We need the trim ring that frames the headlamp on the nose of a small drone, 200,000 a year. Take the lamp's axis and the front of the white nose panel as datum.

- The panel is 1.1 mm thick and curves back by 0.3 mm at 5 mm to each side and 1.3 mm at 10 mm. It has two 2.1 mm holes, 8 mm left and right of the axis.
- The lens has a 7.6 mm body and a flange of 9.4 mm, 1.0 mm thick, which lies against the panel. Its dome ends 4.1 mm forward. The ring must trap the flange.
- The shells' opening leaves a free circle of 26 mm, and ahead of the panel about 5.5 mm of depth at the top and 3 mm at the bottom.

It carries no load beyond knocks. It should look like red metal and keep mass low.

A metallic red at this volume suggests moulded ABS, vacuum metallised and then lacquered. The ring is about 23 mm across, inside the 26 mm circle. Its back is trimmed to the panel's curve, so no gap shows.

Its face leans 8°, so the rim stands about 4.8 mm off the panel at the top and 1.6 mm at the bottom. A 0.3 mm step runs round the face.

Solid, the deep side would sink and weigh more, so the back is hollow, with a rim of about 1 mm. A boss with a 7.7 mm bore surrounds the lens and stops 1.0 mm short of the panel, which is the flange's thickness. The lens is thus held without glue on its visible face.

Two 2 mm pegs pass through the panel's holes and reach about 0.4 mm beyond its back, where glue holds them. Everything draws along the lamp's axis, so the mould needs no slide. A step with its wall square to the leaning face would undercut the draw at the bottom by 0.3 x sin 8° = 0.04 mm, and the mould would scuff the bright face there. So that wall tapers inward by 10° all round, which leaves 2° of draft at the bottom.

CAD program (CadQuery, mm):

```python
"""Nose bezel, drawn in the aircraft's place: forward is -y and up is +z. The lamp's axis lies at x = 0, z = 21.7, and the panel's front at y = -30.8."""

import math
import cadquery as cq

DRAFT = 1  # degrees, of the rim inside and out; the boss, its bore and the pegs are straight
FACE_Y = -30.8
FACE = [(0, FACE_Y), (5, -30.5), (10, -29.5), (15, -27.9), (20, -26.2), (24, -27), (28, -30), (31.5, -34), (35, -39.8)]
BEZEL_D, BEZEL_Y, BEZEL_Z, BEZEL_TILT = 23, -34, 21.7, 8
LENS_D = 7.6
PLAY = 0.1
BEZEL_PEG_X = 8
BEZEL_PEG_D = 2


def post(d, root, direction, length, draft):
    """A round post with draft, d across at its tip and wider toward its root."""
    wide = d / 2 + length * math.tan(math.radians(draft))
    return cq.Workplane(obj=cq.Solid.makeCone(wide, d / 2, length, root, direction))


def across(points):
    """A curve's points on both sides of the middle."""
    return [(-x, v) for x, v in points[:0:-1]] + list(points)


def ahead_of(plan):
    """All that lies in front of a plan curve."""
    return cq.Workplane("XY").spline(across(plan)).vLine(-10).hLine(-2 * plan[-1][0]).close().extrude(42)


def along_y(d, front, back, x=0, draft=0):
    """A round bar or bore parallel to the bezel's axis, d across at its front."""
    if draft:
        return post(d, cq.Vector(x, back, BEZEL_Z), cq.Vector(0, -1, 0), back - front, draft)
    return cq.Workplane("XZ", origin=(x, back, BEZEL_Z)).circle(d / 2).extrude(back - front)


TILT = math.radians(BEZEL_TILT)
BEZEL_FACE = cq.Plane((0, BEZEL_Y, BEZEL_Z), (1, 0, 0), (0, -math.cos(TILT), -math.sin(TILT)))  # it looks a little downward
LENS_FLANGE = (9.4, 1)


def behind_face(depth):
    """All that lies at least depth behind the bezel's face."""
    return cq.Workplane(BEZEL_FACE).workplane(offset=-depth).rect(60, 60).extrude(-30)


part = along_y(BEZEL_D - 0.3, -40, -26, draft=DRAFT).intersect(behind_face(0))
part = part.faces("<Y").edges().chamfer(0.4)
part = part.union(post(BEZEL_D - 2.7, BEZEL_FACE.origin, BEZEL_FACE.zDir, 0.3, BEZEL_TILT + 2))  # the step round its rim, with 2 degrees of draft left at the bottom
part = part.intersect(ahead_of(FACE))
part = part.cut(along_y(BEZEL_D - 2.4, -40, -24, draft=DRAFT).intersect(behind_face(0.9)))

pegs = [along_y(BEZEL_PEG_D, -40, FACE_Y + 2.3, x * BEZEL_PEG_X) for x in (-1, 1)]
for boss in (along_y(LENS_D + 2.2, -40, FACE_Y - LENS_FLANGE[1]), *pegs):
    part = part.union(boss.intersect(behind_face(0.3)))

result = part.cut(along_y(LENS_D + PLAY, -40, -24))
```
